Each lifting arm of a window regulator ends in a stud that slides in the channel under the glass. Distances are from the arm's rear face, toward the glass.

- The arm is 3.04 mm thick with a 7.7 mm hole; its front is free for a joint.
- The channel's slot is 10.5 mm wide. Its lips lie from 7.2 to 8.7 mm, and the room behind them is 14 mm wide and 5 mm deep.
- A washer with a 10.4 mm hole and a coil spring of 11 mm inside diameter sit round the stud, between arm and lips, and press on the lips against rattle.

The stud must not pull out of the channel. Worst side load is 811 N at 8 mm. Expect grease, damp and 10,000 cycles. Yearly need: 40,000.

One headed pin can be slide, retainer and rivet. The shank is 10 mm, which leaves 0.5 mm in the slot and lets the washer move freely. It is 9 mm long, so the head sits 0.3 mm beyond the lips and the spring takes up that play. The head is 13 mm across, wider than the slot yet free in the 14 mm channel, and 3 mm thick.

The tail steps down to 7.5 mm, which gives the shank a shoulder against the arm. It is riveted over to a 10 mm dome, 2 mm high. The tail is the weakest section: 811 × 8 / 41.4 = 157 MPa in bending.

C10C carries that and stays soft enough to rivet. Cold heading makes all the steps without cutting, and zinc protects the stud. It slides on grease without a roller, which saves a piece and accepts some wear.

CAD program (CadQuery, mm):

```python
"""Tip stud. z = 0 is the arm's front face, z = -STRIP its rear face; the glass lies toward -z."""

import math

import cadquery as cq

STRIP = 3.04
STUD_D, STUD_L, STUD_HEAD = 10, 9, (13, 3)  # for the slot of the glass channel
STUD_TAIL, STUD_DOME = 7.5, (10, 2)  # the tail bends at 160 MPa when the glass is wound hard shut


def dome(d, h):
    """A riveted head that stands on the level z = 0."""
    rise = 0.75 * h
    radius = ((d / 2) ** 2 + rise**2) / (2 * rise)
    half = math.asin(d / 2 / radius) / 2
    return (
        cq.Workplane("XZ")
        .moveTo(0, h)
        .threePointArc(
            (radius * math.sin(half), h - radius * (1 - math.cos(half))),
            (d / 2, h / 4),
        )
        .lineTo(d / 2, 0)
        .lineTo(0, 0)
        .close()
        .revolve(360, (0, 0, 0), (0, 1, 0))
    )


neck = -STRIP - STUD_L
tail = cq.Workplane("XY").circle(STUD_TAIL / 2).extrude(-STRIP)
shank = cq.Workplane("XY").workplane(offset=-STRIP).circle(STUD_D / 2).extrude(-STUD_L)
head = (
    cq.Workplane("XY")
    .workplane(offset=neck)
    .circle(STUD_HEAD[0] / 2)
    .extrude(-STUD_HEAD[1])
    .edges("%CIRCLE")
    .fillet(0.6)
)

result = tail.union(shank).union(head).union(dome(*STUD_DOME))
```
